One piece on the motor shaft of a pool robot's side drive has to turn two gear trains and, on one side of the robot, a small crank. Distances run outward from the face of the shaft's bearing housing. The steel shaft is 8 mm with a flat, 7 mm across it, that begins at 0.5, and has a groove for a 6 mm retaining clip at 13.6. Two idlers, module 2 with 36 teeth, stand at 49.6 mm from the shaft, with faces from 5.5 to 13.5. The crank has 11 teeth, module 1, shifted by +0.4; it lies 38.5 mm from the shaft, from 0.3 to 5.0, where its wider web begins. It should turn six times per turn of the shaft. Otherwise a radius of 42 mm is free up to 5.5. Torque is 1.2 N m, 2.2 at a stall, at 110 rpm. It runs wet with grit. 40,000 a year, one version for both sides.

The centre distances settle the teeth. For the idlers 13 teeth with a shift of 0.3 fit 49.6 mm, and that shift also avoids undercut. For the crank 66 teeth of module 1 give six to one; a shift of −0.4 balances the crank's and keeps 38.5 mm.

Both gears are moulded as one. Glass-filled PBT hardly swells in water, so the mesh stays free. If one tooth took the whole stall torque it would carry 2.2/0.013 = 169 N, about 38 MPa over 8 mm of width, which the material takes well if the roots are rounded. In glass-filled PBT a sharp corner can double or treble that stress, to 76 to 114 MPa, close to the strength of about 120. The tooth roots therefore have radii of 0.4 mm on the pinion and 0.2 mm on the fine wheel. On the pinion that leaves a factor of about 1.5, so 57 MPa, under half the strength. The mating tips stop 0.5 mm short of the pinion's root circle and 0.38 mm short of the fine wheel's, and so clear the radii.

The fine wheel is 4 mm wide and lies inward of the crank's web. The pinion's teeth start 1 mm before the idlers, which float a little endwise. Rings are hollowed out on both sides, so that hub, web and rim are of similar thickness and shrink evenly.

The bore has 0.1 mm of play and a flat for the torque. The step where the flat begins stops the piece inward, and the clip holds it on the shaft.

CAD program (CadQuery, mm):

```python
"""Pinion, with the fine wheel that on one side of the robot turns the crank.

z points outward along the shaft; the face of the bearing housing lies at z = 143.5.
"""

import math
import cadquery as cq

FINE_DRAFT = 0.6
MODULE, BACKLASH, GEAR_X, GEAR_WIDTH = 2, 0.3, 149, 8
PINION_TEETH = 13
PINION_SHIFT = 0.3
OVERRUN = 1  # of the pinion's teeth past the idlers' inner faces, as the idlers float endwise
FINE_MODULE = 1
FINE_BACKLASH = 0.2
STEP_UP_TEETH = 66
CRANK_SHIFT = 0.4
TOOTH_ROOT = 0.2  # radius at the roots of the teeth, in modules; stays below the mating tips
PINION_X = 144
SHAFT_D = 8
SHAFT_FLAT = 7


def sin(a):
    return math.sin(math.radians(a))


def cos(a):
    return math.cos(math.radians(a))


def tan(a):
    return math.tan(math.radians(a))


def polar(r, a):
    return (r * cos(a), r * sin(a))


def turned(corners):
    """A profile (radius, z) turned about z."""
    return cq.Workplane("XZ").polyline(corners).close().revolve(360, (0, 0, 0), (0, 1, 0))


def d_bore(z0, z1, play=0.05):
    """The room for an 8 mm shaft with its flat toward +x."""
    r, flat = (SHAFT_D + play) / 2, SHAFT_FLAT - SHAFT_D / 2 + play / 2
    y = math.sqrt(r**2 - flat**2)
    return (
        cq.Workplane("XY", origin=(0, 0, z0))
        .moveTo(flat, y)
        .threePointArc((-r, 0), (flat, -y))
        .close()
        .extrude(z1 - z0)
    )


def root_arc(a, p, b, r):
    """Start, middle and end of the arc that rounds the corner p between a and b."""
    u, v = (p - a).normalized(), (b - p).normalized()
    turn = math.atan2(u.cross(v).Length, u.dot(v))
    t = r * math.tan(turn / 2)
    return p - u * t, p + (v - u).normalized() * (r * (1 / math.cos(turn / 2) - 1)), p + v * t


def gear_outline(teeth, shift=0, module=MODULE, backlash=BACKLASH, inset=0, z=0):
    """Involute teeth at 20 degrees with rounded roots, the first one on +x, drawn in by inset."""
    r = module * teeth / 2
    base = r * cos(20)
    root = r - module * (1.25 - shift) - inset
    tip = r + module * (1 + shift - max(shift, 0) / 3) - inset
    low = max(base, root + 0.3)

    def involute(radius):
        return math.sqrt(max((radius / base) ** 2 - 1, 0)) - math.acos(min(base / radius, 1))

    def half(radius):
        thickness = module * (math.pi / 2 + 2 * shift * tan(20)) - backlash / 2
        return math.degrees(thickness / (2 * r) + involute(r) - involute(radius) - inset / base)

    def flank(middle, s):
        return [cq.Vector(*polar(radius, middle + s * half(radius))) for radius in (root, low, (low + tip) / 2, tip)]

    start = flank(0, -1)[1]
    line = cq.Workplane("XY", origin=(0, 0, z)).moveTo(start.x, start.y)
    for k in range(teeth):
        a = 360 * k / teeth
        rise, fall, after = flank(a, -1), flank(a, 1), flank(a + 360 / teeth, -1)
        near = root_arc(fall[1], fall[0], after[0], TOOTH_ROOT * module)
        far = root_arc(fall[0], after[0], after[1], TOOTH_ROOT * module)
        line = (
            line.threePointArc(rise[2], rise[3])
            .lineTo(fall[3].x, fall[3].y)
            .threePointArc(fall[2], fall[1])
            .lineTo(near[0].x, near[0].y)
            .threePointArc(near[1], near[2])
            .lineTo(far[0].x, far[0].y)
            .threePointArc(far[1], far[2])
            .lineTo(after[1].x, after[1].y)
        )
    return line.close().val()


def gear(teeth, z0, z1, *form):
    """A gear from z0 to z1 that narrows toward z1."""
    outlines = [gear_outline(teeth, *form, inset=abs(z - z0) * tan(FINE_DRAFT), z=z) for z in (z0, z1)]
    return cq.Workplane(obj=cq.Solid.makeLoft(outlines, True))


face, high = GEAR_X - OVERRUN, GEAR_X + GEAR_WIDTH
hub, rim, web = SHAFT_D / 2 + 3, FINE_MODULE * STEP_UP_TEETH / 2 - 4, face - 1.8

wheel_recess = (
    turned([(hub, PINION_X - 1), (hub + 0.3, web), (rim - 0.3, web), (rim, PINION_X - 1)])
    .faces(">Z")
    .edges()
    .fillet(1)
)
pinion_recess = (
    turned([(6.1, high + 1), (6.3, face + 1), (8.7, face + 1), (8.9, high + 1)])
    .faces("<Z")
    .edges()
    .fillet(1)
)

result = (
    gear(PINION_TEETH, face, high, PINION_SHIFT)
    .union(gear(STEP_UP_TEETH, face, PINION_X, -CRANK_SHIFT, FINE_MODULE, FINE_BACKLASH))
    .cut(wheel_recess)
    .cut(d_bore(PINION_X - 1, high + 1, play=0.1))
    .cut(pinion_recess)
)
```
